A drag chain brings air and power to a robot that rises on a lift, and this piece holds the chain's fixed end on the inside of a painted sheet-steel cabinet wall. The chain hangs down with its centre line 75 mm from the wall; its end bracket has two M5 threads 35 mm from the wall and 30 mm to each side of the middle. Four 8 mm air tubes must pass down into the chain at 21 and 39 mm to each side, and between them a harness of four leads, 4 to 5 mm thick, all without chafing as the lift moves. Chain and lines pull with about 30 N, the chain's rising run leaves 170 mm free in front of the wall, and 150 are wanted yearly.

The load is small, so a flat shelf is enough: 3 mm DC01, laser cut, welded to the wall by its straight edge and powder coated with it. It stands out 101 mm and is 110 mm wide, a little wider than the row of tubes. At the weld the stress is 30 N × 75 mm / (110 × 3² / 6) = 14 MPa.

Bare sheet edges would cut into moving tubes. Each tube therefore gets a 13 mm hole and the harness a 20 mm one, large enough for rubber grommets. All five lie on the chain's centre line, so the lines drop straight into it. Two 5.5 mm holes take the M5 screws from above. The two free corners are rounded to 6 mm.

The part in OpenSCAD (millimetres):

```openscad
// Chain anchor. x = 0 is the wall's outer face, so the inside that the shelf is welded to lies at x = SHEET; z = 0 is the shelf's top.

$fn = 96;

SHEET = 2;
ANCHOR_T = 3;
ANCHOR_W = 110;
CORNER_R = 6;
AIR_LANES = [-39, -21, 21, 39];
GROMMET_D = 13;
HARNESS_GROMMET_D = 20;
CHAIN_X = 203;
CHAIN_R = 63;
CHAIN_SCREWS = [[-40, -30], [-40, 30]];
ANCHOR_X = CHAIN_X - 2 * CHAIN_R;
CLEAR_M5 = 5.5;
eps = 1;

module outline() {
    hull() {
        translate([SHEET, -ANCHOR_W / 2])
            square([1, ANCHOR_W]);
        for (side = [-1, 1])
            translate([ANCHOR_X + 26 - CORNER_R, side * (ANCHOR_W / 2 - CORNER_R)])
                circle(r = CORNER_R);
    }
}

module drilled(places, d, depth) {
    for (p = places)
        translate([p[0], p[1], -depth])
            cylinder(d = d, h = depth + eps);
}

module anchor() {
    difference() {
        translate([0, 0, -ANCHOR_T])
            linear_extrude(height = ANCHOR_T)
                outline();
        drilled([for (y = AIR_LANES) [ANCHOR_X, y]], GROMMET_D, ANCHOR_T + eps);
        drilled([[ANCHOR_X, 0]], HARNESS_GROMMET_D, ANCHOR_T + eps);
        drilled([for (s = CHAIN_SCREWS) [ANCHOR_X + s[0], s[1]]], CLEAR_M5, ANCHOR_T + eps);
    }
}

anchor();
```
